This wall closes the right half of a wafer aligner's body, between base and deck. 300 a year.

In mm from the turntable's axis on the base's top face; x right, y rearward:
- Follow the deck's edge: (0, -89), (39, -89), (112, -46.9), (112, 187). Its underside is 122 up. The left cover and the rear box adjoin at the ends.
- M3 threads inside: on the face y -87.5 at x 5.5, 14 and 108 up; on the face x 110.5 at y 174, 14 and 108 up, and at y 11, 117 up.
- A lift arm 8 thick crosses the wall at y 0, never lower than 57 up. Outside, its parked end reaches 130 up. The cover must go on sideways past it.
- Two amplifiers stand out through the wall: y 1.5 to 82.5, 28.7 to 49.3 up.
- A 90 g display sits outside at y 128, 42 up: body 54 x 38, bezel 72 x 48, M3 threads 32 and 16 off its centre.

The lift arm's end stands higher than the wall, so a closed hole could never pass over it. The slot is therefore open at the top: 13 mm wide, for 2.5 mm of air on each side, with its floor 54 mm up. The screw at y 11 holds the wall's free edge just behind it.

I laser-cut the cover from 1.5 mm 5052-H32 and bend it twice, by 30° and 60°. This alloy takes the inside radius of 1.5 mm, one thickness, without cracking. Then it is anodised.

The amplifiers' window is 83 x 23 mm, at least 1 mm larger all round than the pair. Only 3.5 mm of sheet remains between it and the slot's floor, so that corner needs care in handling. The display's opening is 55 x 39 mm, and the bezel hides it and its four screw holes.

The front edge stops 0.2 mm short of the centre line and the rear edge 0.4 mm short of the box, so the sheets do not bind.

The model, in OpenSCAD:

```openscad
// Right cover.

$fn = 96;

eps = 0.01;
FAR = 400;  // beyond every piece

CLEARANCE = 3.4;  // M3
HALF_W = 112;
BASE_T = 10;
NOSE_Y = -89;
NOSE_HALF = 39;
NOSE_ANGLE = 30;
SHOULDER_Y = NOSE_Y + (HALF_W - NOSE_HALF) * tan(NOSE_ANGLE);
BOX_Y = 187;
BACK_Y = 215;
SHEET = 1.5;
SEAM = 0.4;
WINDOW_PLAY = 1;
WINDOW_R = 1;
BEND = 2 * SHEET;
LIFT_SLOT_W = 13;
LIFT_SLOT_Z = 64;
COVER_SCREW_Z = [24, 118];
NOSE_SCREW_PITCH = 11;
SIDE_POST_Y = 174;
CORNER_SIDE_SCREW = [11, 127];
SIDE_SCREWS = [for (z = COVER_SCREW_Z) [SIDE_POST_Y, z], CORNER_SIDE_SCREW];
DECK_Z = 132;
WALL_H = DECK_Z - BASE_T;
DISPLAY = [128, 52];  // y, z
DISPLAY_BODY = [54, 38];
DISPLAY_SCREWS = [for (y = [-32, 32], z = [-16, 16]) [y, z]];
AMP_Y = 42;
AMP_Z = 49;
AMP_WINDOW = [83, 23];

module body_outline(rear) {
    polygon([
        [-NOSE_HALF, NOSE_Y], [NOSE_HALF, NOSE_Y], [HALF_W, SHOULDER_Y],
        [HALF_W, rear], [-HALF_W, rear], [-HALF_W, SHOULDER_Y]
    ]);
}

// Places on the outer faces, with z pointing out of the sheet;
// heights are counted from the underside of the base.
module on_nose(x, z) {
    translate([x, NOSE_Y, z - BASE_T]) rotate([90, 0, 0]) children();
}

module on_side(p) {
    translate([HALF_W, p[0], p[1] - BASE_T]) rotate([90, 0, 90]) children();
}

module through_sheet() {
    translate([0, 0, -SHEET - eps]) linear_extrude(SHEET + 2 * eps) children();
}

module screw_hole() {
    through_sheet() circle(d = CLEARANCE);
}

// An opening with rounded corners.
module window(size, radius) {
    through_sheet() offset(r = radius)
        square([size[0] - 2 * radius, size[1] - 2 * radius], center = true);
}

// One half of the wall, with its screw holes and the slot for a lift arm.
module side_cover() {
    difference() {
        linear_extrude(WALL_H) intersection() {
            difference() {
                offset(r = BEND) offset(delta = -BEND) body_outline(BACK_Y);
                offset(r = BEND - SHEET) offset(delta = -BEND) body_outline(BACK_Y);
            }
            translate([SEAM / 2, -FAR]) square([FAR, FAR + BOX_Y - SEAM]);
        }
        translate([HALF_W - 2 * SHEET, -LIFT_SLOT_W / 2, LIFT_SLOT_Z - BASE_T])
            cube([4 * SHEET, LIFT_SLOT_W, WALL_H]);
        for (z = COVER_SCREW_Z) on_nose(NOSE_SCREW_PITCH / 2, z) screw_hole();
        for (p = SIDE_SCREWS) on_side(p) screw_hole();
    }
}

difference() {
    side_cover();
    on_side([AMP_Y, AMP_Z]) window(AMP_WINDOW, WINDOW_R);
    on_side(DISPLAY)
        window([DISPLAY_BODY[0] + WINDOW_PLAY, DISPLAY_BODY[1] + WINDOW_PLAY], WINDOW_R);
    for (p = DISPLAY_SCREWS) on_side(DISPLAY + p) screw_hole();
}
```
